Separate a servo's motor room from its gear room, and carry what mounts on either side. Datum: body centre, heights from the lower seam. Body 35.5 × 15 mm; upper seam at 3.0.

Below:
- Case opening 33.1 × 12.6. In it stand a 14.4 mm ring round the motor, with a gap 7.2 wide toward the near end, and 1.2 mm ribs on both sides at x 1.3 and 9.7.
- Motor, 12 mm, at x −9.2: face at 0.3, nose 3.4 × 0.6, pinion 2.56 across up to 2.35.
- Sensor, 10 mm, at x 6: face at 0.3, bush 3.5 × 2.5, 2.0 mm shaft rising through; its screw is at x 13.

Above:
- Cover opening 33.5 × 13.
- 1.5 mm pin at x −2.8, gears standing at 2.2, 50 N sideways; its 11 mm wheel spans 1.3 to 2.3 and meets the motor pinion.
- 1.2 mm pin at x −9.8, gears standing at 4.5, 20 N; its 11.75 mm wheel spans 3.2 to 4.7.
- Ball bearing 4 × 7 × 2 at x 6, underside at 4.9, 65 N; the 12.45 mm wheel round it starts at the same height.

Four 1.6 mm screws pass at (±15.6, ±5.4); walls round them stand in the corners of both openings, beyond x ±13.8 and y ±3.6. Make 50,000 a year.

All gear centres depend on this piece, so the lower seats are all in one moulding of glass-filled nylon. It is a tray with a 0.8 mm floor over the motor and sensor.

The motor's nose enters a 3.42 mm bore, which alone centres the motor for the first mesh. The 1.2 mm pin stands almost over the motor's shaft, so a hood bridges the motor pinion and carries the pin's socket. The hood is cut away on one side to let the 11 mm wheel reach the pinion. Both pin holes are 0.01 mm tight.

The bearing slips on a 3.99 mm post, hollow for the sensor's shaft. With 65 N at a 1 mm lever, the post's root bears about 12 MPa. Ribs 0.8 mm thick tie hood and post to the rim.

Lips on both faces enter the case and the cover. Small crush ribs on them grip by 0.05 mm a side, so the stack holds together before it is screwed.

CAD program (CadQuery, mm):

```python
"""Gear deck. Heights here are from the servo's base; the brief's lower seam is at DECK_Z, 13.8."""

import math
import cadquery as cq

LENGTH, WIDTH, CORNER_R = 35.5, 15.0, 1.0
DECK_Z = 13.8
COVER_Z = 16.8
WALL, DRAFT = 1.0, 0.6
ROOT_R = 0.3  # inside corners of the mouldings
LIP, LIP_H, LIP_LEAD = 0.8, 1.0, 6  # the locating lips; LIP_LEAD in degrees
COVER_PLAY, SLEEVE_PLAY = 0.05, 0.15  # a side of the lips
LIP_GRIP = 0.05  # a side: crush ribs on the deck's lips hold top cover and middle case until the screws are in
SCREW_X, SCREW_Y = 15.6, 5.4
SCREW_SPOTS = [(sx * SCREW_X, sy * SCREW_Y) for sx in (-1, 1) for sy in (-1, 1)]
SCREW_CLEAR_D = 1.8
SCREW_PILOT_D = 1.35
POST_R = 1.8
SLEEVE_WALL = 1.2
SIDE_LIP_XS, SIDE_LIP_L, END_LIP_L = (-1.0, 12.2), 2.4, 5.0
POCKET_L, POCKET_W = LENGTH - 2 * SLEEVE_WALL, WIDTH - 2 * SLEEVE_WALL
FIRST = dict(centres=6.4, wheel_d=11.0)  # wheel_d is the tip diameter
SECOND = dict(centres=7.0)
LAST = dict(centres=8.8, z0=18.7)
OUTPUT_X = 6.0
CENTRE_X = OUTPUT_X - LAST["centres"]
SECOND_X = CENTRE_X - SECOND["centres"]
MOTOR_X = CENTRE_X - FIRST["centres"]
CENTRE_PIN = dict(x=CENTRE_X, d=1.5, foot=14.35, seat=16.0, socket_d=3.2)
SECOND_PIN = dict(x=SECOND_X, d=1.2, foot=16.9, seat=18.3, socket_d=2.5)
PIN_PRESS = 0.01
LOWER = dict(bore=4, width=2, z=LAST["z0"])  # MR74, open
SEAT_PLAY = 0.01
LEAD_IN = 0.3
CRUSH = 0.1
CRUSH_R = 0.3
SEAT_Z, TRAY_Z, HOOD_Z, HOOD_TOP_Z, HOOD_D, DECK_RIB_Z = 14.1, 14.9, 16.3, 16.85, 5.4, 16.4
WHEEL_ROOM_R = FIRST["wheel_d"] / 2 + 0.2
PEDESTAL_D, PEDESTAL_Z, DECK_RIB, EAR_BOSS_D = 5.8, LOWER["z"] - 0.4, 0.8, 3.4
DECK_GATE_X, DECK_GATE_D = -0.6, 1.5  # a stud under the deck, between motor and potentiometer, takes the gate
COVER_LIPS = [(-5.8, 2.6), (6.0, 13.0)]  # middle and length of the side lips, clear of the first and second wheels
MOTOR_D = 12.0
NOSE_D = 3.4
NOSE_PLAY = 0.02
POT_D = 10.0
POT_BUSH_D = 3.5
POT_BUSH_L = 2.5
POT_SHAFT_D = 2.0
EAR_X = 7.0
EAR_W = 3.4
POT_PLAY = 0.2


def level(z, x=0):
    return cq.Workplane("XY", origin=(x, 0, z))


def placed(solid, spots):
    """Copies of a solid at these (x, y) places."""
    return cq.Workplane("XY").pushPoints(spots).eachpoint(solid.val())


def turned(outline):
    """A solid of revolution about z from (radius, z) corners."""
    return cq.Workplane("XZ").polyline(outline).close().revolve(360, (0, 0, 0), (0, 1, 0))


def bore(d, mouth, floor, lead=LEAD_IN):
    """The room of a hole from its mouth to its floor, with a lead-in."""
    way = math.copysign(lead, floor - mouth)
    return turned([(0, mouth), (d / 2 + lead, mouth), (d / 2, mouth + way), (d / 2, floor), (0, floor)])


def post(d, foot, tip, draft=1):
    """A round boss, d across at its tip."""
    flare = abs(tip - foot) * math.tan(math.radians(draft))
    return turned([(0, foot), (d / 2 + flare, foot), (d / 2, tip), (0, tip)])


def tray(outline, rim, floor):
    """The room of a moulded tray, with draft on its walls and a rounded floor."""
    room = level(rim).placeSketch(outline).extrude(floor - rim, taper=DRAFT)
    return room.faces("<Z").edges().fillet(ROOT_R)


def crush_rib(foot, tip):
    """A round rib along the pull, tapered where the mating part meets it."""
    lead = tip - math.copysign(LEAD_IN, tip - foot)
    return turned([(0, foot), (CRUSH_R, foot), (CRUSH_R, lead), (CRUSH_R - CRUSH, tip), (0, tip)])


def lip_ribs(length, width, side_xs):
    """The places of crush ribs that grip in an opening of this size: one on each end lip, and these along the sides."""
    inset = CRUSH_R - LIP_GRIP
    return [(end * (length / 2 - inset), 0) for end in (-1, 1)] + [(x, side * (width / 2 - inset)) for x in side_xs for side in (-1, 1)]


def sleeve_lips(ends):
    """The lips by which the deck enters the middle case."""
    return (
        level(DECK_Z)
        .pushPoints([(x, side * (POCKET_W / 2 - SLEEVE_PLAY - LIP / 2)) for x in SIDE_LIP_XS for side in (-1, 1)])
        .rect(SIDE_LIP_L, LIP)
        .pushPoints([(end * (POCKET_L / 2 - SLEEVE_PLAY - LIP / 2), 0) for end in ends])
        .rect(LIP, END_LIP_L)
        .extrude(-LIP_H, taper=LIP_LEAD)
    )


def deck_underside():
    """The rooms that open downward: seats for motor and potentiometer, the pinion's hood, the ways of shaft and screws."""
    bush_r, way_r, post_z = (POT_BUSH_D + POT_PLAY / 2) / 2, POT_SHAFT_D / 2 + 0.15, LOWER["z"] + LOWER["width"] - 0.1
    bush_z = SEAT_Z + POT_BUSH_L + 0.2
    ear = level(DECK_Z, OUTPUT_X + EAR_X / 2).slot2D(EAR_X + EAR_W + POT_PLAY, EAR_W + POT_PLAY).extrude(SEAT_Z - DECK_Z)
    motor = turned([(0, DECK_Z), (MOTOR_D / 2 + 0.15, DECK_Z), (MOTOR_D / 2 - 0.15, SEAT_Z), (0, SEAT_Z)])
    shaft_way = turned([(0, bush_z), (way_r + 0.05, bush_z), (way_r, post_z), (0, post_z)])
    return (
        level(DECK_Z, OUTPUT_X)
        .circle(POT_D / 2 + POT_PLAY)
        .extrude(SEAT_Z - DECK_Z)
        .union(ear)
        .union(motor.translate((MOTOR_X, 0, 0)))
        .union(bore(NOSE_D + NOSE_PLAY, SEAT_Z, HOOD_Z, 0.2).translate((MOTOR_X, 0, 0)))
        .union(bore(2 * bush_r, SEAT_Z, bush_z).translate((OUTPUT_X, 0, 0)))
        .union(shaft_way.translate((OUTPUT_X, 0, 0)))
        .union(bore(SCREW_PILOT_D, SEAT_Z, PEDESTAL_Z, 0.2).translate((OUTPUT_X + EAR_X, 0, 0)))
        .union(placed(bore(SCREW_CLEAR_D, DECK_Z, COVER_Z, 0.15), SCREW_SPOTS))
    )


rim_l, rim_w = LENGTH - 2 * (WALL + COVER_PLAY), WIDTH - 2 * (WALL + COVER_PLAY)
journal_r, post_z = (LOWER["bore"] - SEAT_PLAY) / 2, LOWER["z"] + LOWER["width"] - 0.1

outline = cq.Sketch().rect(LENGTH, WIDTH).vertices().fillet(CORNER_R)
deck = level(DECK_Z).placeSketch(outline).extrude(COVER_Z - DECK_Z, taper=DRAFT)

# Lips with crush ribs: down into the middle case, and up into the top cover
deck = deck.union(sleeve_lips(ends=[-1, 1]))
deck = deck.union(placed(crush_rib(DECK_Z, DECK_Z - LIP_H), lip_ribs(POCKET_L, POCKET_W, SIDE_LIP_XS)))
cover_lips = level(COVER_Z)
for x, length in COVER_LIPS:
    cover_lips = cover_lips.pushPoints([(x, side * (rim_w - LIP) / 2) for side in (-1, 1)]).rect(length, LIP)
cover_lips = (
    cover_lips.pushPoints([(end * (rim_l - LIP) / 2, 0) for end in (-1, 1)])
    .rect(LIP, END_LIP_L)
    .extrude(LIP_H, taper=LIP_LEAD)
)
deck = deck.union(cover_lips)
deck = deck.union(
    placed(crush_rib(COVER_Z, COVER_Z + LIP_H), lip_ribs(LENGTH - 2 * WALL, WIDTH - 2 * WALL, [x for x, _ in COVER_LIPS]))
)

floor = (
    cq.Sketch()
    .rect(rim_l - 2 * LIP, rim_w - 2 * LIP)
    .push(SCREW_SPOTS)
    .circle(POST_R + 0.1, mode="s")
    .reset()
    .clean()
    .vertices()
    .fillet(2 * ROOT_R)
)
deck = deck.cut(tray(floor, COVER_Z, TRAY_Z))

# Hood over the motor pinion, which carries the second gear's pin; hood and rim are cut back for the first wheel
deck = deck.union(level(TRAY_Z, MOTOR_X).circle(HOOD_D / 2).extrude(HOOD_TOP_Z - TRAY_Z))
deck = deck.cut(level(TRAY_Z, CENTRE_X).circle(WHEEL_ROOM_R).extrude(HOOD_TOP_Z - TRAY_Z))
for pin, foot in ((SECOND_PIN, HOOD_TOP_Z), (CENTRE_PIN, TRAY_Z)):
    deck = deck.union(post(pin["socket_d"], foot, pin["seat"], DRAFT).translate((pin["x"], 0, 0)))

# Pedestal with the lower bearing's shoulder and journal, and the boss of the potentiometer's screw
journal = turned([(0, PEDESTAL_Z), (journal_r + 0.4, PEDESTAL_Z), (journal_r + 0.4, LOWER["z"]), (journal_r, LOWER["z"]),
                  (journal_r, post_z - LEAD_IN), (journal_r - 0.15, post_z), (0, post_z)])
deck = (
    deck.union(post(PEDESTAL_D, TRAY_Z, PEDESTAL_Z).translate((OUTPUT_X, 0, 0)))
    .union(journal.translate((OUTPUT_X, 0, 0)))
    .union(post(EAR_BOSS_D, TRAY_Z, PEDESTAL_Z).translate((OUTPUT_X + EAR_X, 0, 0)))
)

# Ribs tie hood, pedestal and boss to the rim
rib_end = (rim_l - LIP) / 2
ribs = (
    level(TRAY_Z)
    .pushPoints([(SECOND_X, 0), (OUTPUT_X, 0)])
    .rect(DECK_RIB, rim_w - LIP)
    .extrude(DECK_RIB_Z - TRAY_Z)
    .pushPoints([((OUTPUT_X + rib_end) / 2, 0)])
    .rect(rib_end - OUTPUT_X, DECK_RIB)
    .extrude(DECK_RIB_Z - TRAY_Z)
)
deck = deck.union(ribs)
deck = deck.union(post(DECK_GATE_D, DECK_Z, DECK_Z - LIP_H, LIP_LEAD).translate((DECK_GATE_X, 0, 0)))

deck = deck.cut(deck_underside())
for pin in (CENTRE_PIN, SECOND_PIN):
    deck = deck.cut(bore(pin["d"] - PIN_PRESS, pin["seat"], pin["foot"], 0.1).translate((pin["x"], 0, 0)))

result = deck
```
